A mechanical press of about 8 t, with up to 750 kg of dies, stands on four feet and is anchored to a concrete floor. Design the foot.

Take the outer face of the press's side plate as datum. The plate is 55 thick and stands upright on the foot. Two uprights, each 25 thick, cross the foot outside the plate, 268 apart in the clear, and reach 152 outward. An M30 foundation bolt comes up 85 outward from the datum, midway between the uprights, and its nut must be reached with a spanner. Inside the press, a chute needs the floor free from 20 mm beyond the plate's inner face.

On an uneven floor two feet may carry everything, so count on 43 kN for each. All four soles must lie in one plane. The floor is oily. We need 160 feet a year.

I make the foot a plain rectangle of S235, 217 x 318 x 45 mm, welded under the side plate and the two uprights. Its 318 mm length ends flush with the uprights' outer faces. It reaches 152 mm outward, as they do, and 10 mm past the plate's inner face, which leaves a ledge for the weld.

With 43 kN the floor sees 43,000 / 68,150 mm² = 0.63 MPa. If the uprights gave no help, the part outside the plate would bend as a cantilever: 0.63 x 318 x 152²/2 over 318 x 45²/6 gives about 22 MPa. That is far below what S235 bears.

The bolt hole is 33, so the M30 has 1.5 mm to each side for a foundation that is slightly out of place.

The blank is flame-cut from plate 5 mm thicker. Welding pulls the feet out of plane, so all four soles are faced, and the holes drilled, in the welded frame.

CAD program (CadQuery, mm):

```python
"""Foot.

The origin is on the bolt's axis, at the sole; x points outward and z up. The side plate's outer face is at x = -85.
FOOT_IN, FOOT_OUT and ANCHOR_X are measured from the press's middle, 360 inward of that face.
"""

import cadquery as cq

EDGE_BREAK = 0.3  # of edges that a hand meets; on plate and sheet it is ground by hand before painting
FOOT_IN, FOOT_OUT, FOOT_L, FOOT_T = 295, 512, 318, 45
ANCHOR_X, ANCHOR_D = 445, 33  # M30 foundation bolts

result = (
    cq.Workplane("XY")
    .center((FOOT_IN + FOOT_OUT) / 2 - ANCHOR_X, 0)
    .rect(FOOT_OUT - FOOT_IN, FOOT_L)
    .extrude(FOOT_T)
    # All round both faces of a cut plate.
    .faces("<Z or >Z")
    .edges()
    .chamfer(EDGE_BREAK)
    .cut(cq.Workplane("XY").circle(ANCHOR_D / 2).extrude(FOOT_T))
)
```
